This panel carries a driverless tug's forward sensors and must keep their aim when the hood around it is lifted off; 50 a year. With x aft and z above ground, the hood's sides stand at y ±422 and their front edge leans from x -1118, z 862 to x -1058, z 1258; the frame offers two dowelled seats at y ±403.5, z 880, for which feet are welded in, and two M6 pads at y ±90, z 1505 with faces at x -1038. Two cameras with 32 mm barrels at y ±200 and a lidar with a 130 x 44 mm face between them, all at z 1333, must look level, with three lamps at z 1458; below, a 576 x 288 mm display and, under it, a radar 58 mm high look out through a plastic window. It works in rain and vibration. Round the cameras, lidar and lamps a visor of 2 mm sheet is welded on; at x -1040 its inside runs from y ±412, z 1261 up to y ±192, z 1525.5 and straight across.

The sensors have to look level, but the front edge leans. So the sheet has two fronts: a lower face that leans back 8.6° with the hood, and an upright brow behind it for cameras, lidar and lamps, joined by a shelf 20 mm deep.

It is one piece of 2 mm DC01, laser-cut and folded, so one cut places all the openings. The window opening is 644 x 358 mm, room for the display's 288 mm and the radar below. Camera holes are 33 mm, and the lidar's opening is 1 mm larger all round. Twelve slanted slots on each side of the window let air in.

Side flanges stiffen the face and stand 1.5 mm clear of the hood, which can be lifted without touching them. At the top, 9 mm holes for M6 screws let the dowels below decide the position.

The part in FreeCAD (millimetres):

```python
"""Mask. It stands on two dowelled seats of the front hoop and is screwed to them and to its crown, so the sensors keep their aim when the hood comes off."""

import math

import FreeCAD as App
import Part
from FreeCAD import Vector

LEFT, RIGHT = -1, 1
SIDES = (LEFT, RIGHT)
CLEAR = {3: 3.4, 4: 4.5, 5: 5.5, 6: 6.6, 8: 9, 10: 11, 12: 13.5, 14: 15.5, 16: 17.5}  # ISO 273 holes
SKIN = 2
SIDE_Y = 422
RAKE = 5
FRAME_Y = SIDE_Y - SKIN
CHIN_X, CHIN_Z = -1118, 862  # the side's lower front corner
SHOULDER = (25, 400)
ROOF_Z = 1528
BROW = (-1120, 208, ROOF_Z)
HOOD_HOLE = 9
BROW_X, VISOR_OUT = -1040, 6
MASK_CLEAR, MASK_BACK = 1.5, -1028  # its flanges stand clear of the hood and end ahead of the hoop
MASK_Y = FRAME_Y - MASK_CLEAR
BROW_PAD_Y = 90
SCREEN_W = 644
SCREEN_V = (22, 380)
LOUVRE_Y, LOUVRES, LOUVRE_PITCH = 377, 12, 28
LAMP_Y, LAMP_Z, CAMERA_Y, CAMERA_Z = 146, 1458, 200, 1333
HOOP_SHAPES = ((1235, 52, 1505), (1290, 34, 1480), (1230, 0, 1230))  # shoulder, slope, top


def polar(r, degrees):
    return r * math.cos(math.radians(degrees)), r * math.sin(math.radians(degrees))


def bolt_circle(d, count, start=0):
    return [polar(d / 2, start + 360 * k / count) for k in range(count)]


def drill(spots, d, plane, depth):
    """Cylinders for holes at spots on a plane and half the depth to each side of it."""
    return [Part.makeCylinder(d / 2, depth, Vector(x, y, -depth / 2)).transformed(plane.toMatrix()) for x, y in spots]


def rounded_window(w, h, r, spot, plane, depth):
    """A block with rounded corners, centred at a spot on a plane."""
    block = Part.makeBox(w, h, depth, Vector(spot[0] - w / 2, spot[1] - h / 2, -depth / 2))
    corners = [e for e in block.Edges if e.BoundBox.ZLength > depth / 2]
    return block.makeFillet(r, corners).transformed(plane.toMatrix())


def slot(length, width, angle, spot, plane, depth):
    """A block with round ends, centred at a spot on a plane and turned by an angle."""
    r, c, z = width / 2, (length - width) / 2, -depth / 2
    outline = Part.Wire([
        Part.LineSegment(Vector(-c, -r, z), Vector(c, -r, z)).toShape(),
        Part.Arc(Vector(c, -r, z), Vector(c + r, 0, z), Vector(c, r, z)).toShape(),
        Part.LineSegment(Vector(c, r, z), Vector(-c, r, z)).toShape(),
        Part.Arc(Vector(-c, r, z), Vector(-c - r, 0, z), Vector(-c, -r, z)).toShape(),
    ])
    at = App.Placement(Vector(spot[0], spot[1], 0), App.Rotation(Vector(0, 0, 1), angle))
    return Part.Face(outline).extrude(Vector(0, 0, depth)).transformed((plane * at).toMatrix())


def polygon_face(points):
    return Part.Face(Part.makePolygon(points + points[:1]))


def rim_of(corner_list):
    return list(zip(corner_list, corner_list[1:] + corner_list[:1]))


def normal_of(facet):
    return sum((a.cross(b) for a, b in rim_of(facet)), Vector()).normalize()


def shared_edge(one, other):
    """The numbers of the edges along which two facets meet, or None."""
    for i, (a, b) in enumerate(rim_of(one)):
        way = (b - a).normalize()
        for j, ends in enumerate(rim_of(other)):
            low, high = sorted((p - a).dot(way) for p in ends)
            if all((p - a).cross(way).Length < 1e-4 for p in ends) and min(high, (b - a).Length) - max(low, 0) > 1:
                return i, j


def set_back(facet, backs):
    """The facet with each edge moved inward to where its bend begins."""
    n, ways = normal_of(facet), [(b - a).normalize() for a, b in rim_of(facet)]
    return [p + (ways[k] * backs[k - 1] - ways[k - 1] * backs[k]) * (1 / ways[k - 1].cross(ways[k]).dot(n)) for k, p in enumerate(facet)]


def folded(facets, t, out, r=None):
    """Sheet of thickness t on the side "out" of the first facet; each further facet hangs on an earlier one by a bend of inside radius r."""
    r = r or t
    facets = [[Vector(p) for p in facet] for facet in facets]
    if normal_of(facets[0]).dot(Vector(out)) < 0:
        facets[0].reverse()
    backs, bends = [[0] * len(facet) for facet in facets], []
    for j, child in enumerate(facets[1:], 1):
        i = next(i for i in range(j) if shared_edge(facets[i], child))
        (a, b), (c, d) = (rim_of(f)[k] for f, k in zip((facets[i], child), shared_edge(facets[i], child)))
        if (b - a).dot(d - c) > 0:
            child.reverse()
        k, m = shared_edge(facets[i], child)
        n1, n2, way = normal_of(facets[i]), normal_of(child), (b - a).normalize()
        radius = r if n2.dot(way.cross(n1)) > 0 else -r - t
        backs[i][k] = backs[j][m] = abs(radius) * math.tan(n1.getAngle(n2) / 2)
        bends.append((i, k, j, m, n1, n2, radius))
    flats = [set_back(facet, back) for facet, back in zip(facets, backs)]
    pieces = [polygon_face(flat).extrude(normal_of(flat) * t) for flat in flats]
    for i, k, j, m, n1, n2, radius in bends:
        (a, b), (c, d) = rim_of(flats[i])[k], rim_of(flats[j])[m]
        way = (b - a).normalize()
        start, end = a + way * max((d - a).dot(way), 0), b + way * min((c - b).dot(way), 0)
        section = polygon_face([start, end, end + n1 * t, start + n1 * t])
        pieces.append(section.revolve(start - n1 * radius, n1.cross(n2).normalize(), math.degrees(n1.getAngle(n2))))
    return pieces[0].multiFuse(pieces[1:]).removeSplitter()


def on_side(u, v, y=SIDE_Y):
    c, s = polar(1, RAKE)
    return CHIN_X + u * c + v * s, y, CHIN_Z - u * s + v * c


SILL = on_side(*SHOULDER)
FACE_UP = Vector(SILL[0] - CHIN_X, 0, SILL[2] - CHIN_Z).normalize()
FACE = App.Placement(Vector(CHIN_X, 0, CHIN_Z), App.Rotation(Vector(0, 1, 0), FACE_UP, Vector(FACE_UP.z, 0, -FACE_UP.x)))  # the mask's inner face: y, up, inward
BROW_AT = App.Placement(Vector(BROW_X + SKIN, 0, 0), App.Rotation(Vector(0, 1, 0), Vector(0, 0, 1), Vector(1, 0, 0)))  # the brow's inner face: y, z, inward
SCREEN_STUDS = [(side * 333, v) for side in SIDES for v in (50, 200, 350)]
BROW_SCREWS = [(side * BROW_PAD_Y, HOOP_SHAPES[0][2]) for side in SIDES]
LAMP_SCREWS = [(-20, 0), (20, 0)]
LAMP_SPOTS = [(-LAMP_Y, LAMP_Z), (LAMP_Y, LAMP_Z), (0, LAMP_Z)]
CAMERA_SPOTS, CAMERA_SCREWS = [(side * CAMERA_Y, CAMERA_Z) for side in SIDES], bolt_circle(46, 3, 90)
LIDAR_FACE = (130, 44)
VISOR_FOOT, VISOR_HEAD, VISOR_THROAT = (SIDE_Y - 6, SILL[2] + SKIN + 0.5), (BROW[1] - 2, ROOF_Z - SKIN - 0.5), 192


def moved(spots, by):
    return [(x + u, y + v) for u, v in by for x, y in spots]


def visor_corners():
    """The visor's right half: foot and head at its mouth, then head and foot at the brow."""
    foot, head = Vector(SILL[0] - VISOR_OUT, *VISOR_FOOT), Vector(BROW[0] - VISOR_OUT, *VISOR_HEAD)
    throat = Vector(BROW_X, VISOR_THROAT, VISOR_HEAD[1])
    return foot, head, throat, foot + (throat - head) * ((BROW_X - foot.x) / (BROW_X - head.x))


def wide(p, y):
    return p.x, y, p.z


low, high = FACE.Base + FACE_UP, Vector(SILL[0], 0, SILL[2])
_, _, throat, foot = visor_corners()
sill_y, inner = foot.y, BROW_X + SKIN
facets = [[wide(low, -MASK_Y), wide(low, MASK_Y), wide(high, MASK_Y), wide(high, -MASK_Y)],
          [wide(high, -sill_y), wide(high, sill_y), (inner, sill_y, high.z), (inner, -sill_y, high.z)],
          [(inner, y, z) for y, z in ((-sill_y, high.z), (sill_y, high.z), (sill_y, high.z + 6), (throat.y + 2, throat.z + 1), (-throat.y - 2, throat.z + 1), (-sill_y, high.z + 6))]]
for y in (-MASK_Y, MASK_Y):
    a, b = low + FACE_UP * 8, high - FACE_UP * 6
    facets.append([wide(a, y), wide(b, y), (MASK_BACK, y, b.z), (MASK_BACK, y, a.z)])
mask = folded(facets, SKIN, (-1, 0, 0))

openings = [rounded_window(SCREEN_W, SCREEN_V[1] - SCREEN_V[0], 8, (0, sum(SCREEN_V) / 2), FACE, 10)]
for side in SIDES:
    for k in range(LOUVRES):
        openings.append(slot(62, 12, side * 35, (side * LOUVRE_Y, 47 + k * LOUVRE_PITCH), FACE, 10))
openings.append(rounded_window(LIDAR_FACE[0] + 2, LIDAR_FACE[1] + 2, 5, (0, CAMERA_Z), BROW_AT, 10))
openings += drill(SCREEN_STUDS, 5, FACE, 10)
openings += drill(CAMERA_SPOTS, 33, BROW_AT, 10)
openings += drill(moved(CAMERA_SCREWS, CAMERA_SPOTS), CLEAR[4], BROW_AT, 10)
openings += drill(moved(LAMP_SCREWS, LAMP_SPOTS), CLEAR[5], BROW_AT, 10)
openings += drill(LAMP_SPOTS, 14, BROW_AT, 10)
openings += drill(BROW_SCREWS, HOOD_HOLE, BROW_AT, 10)

result = mask.cut(openings)
Part.show(result)
```
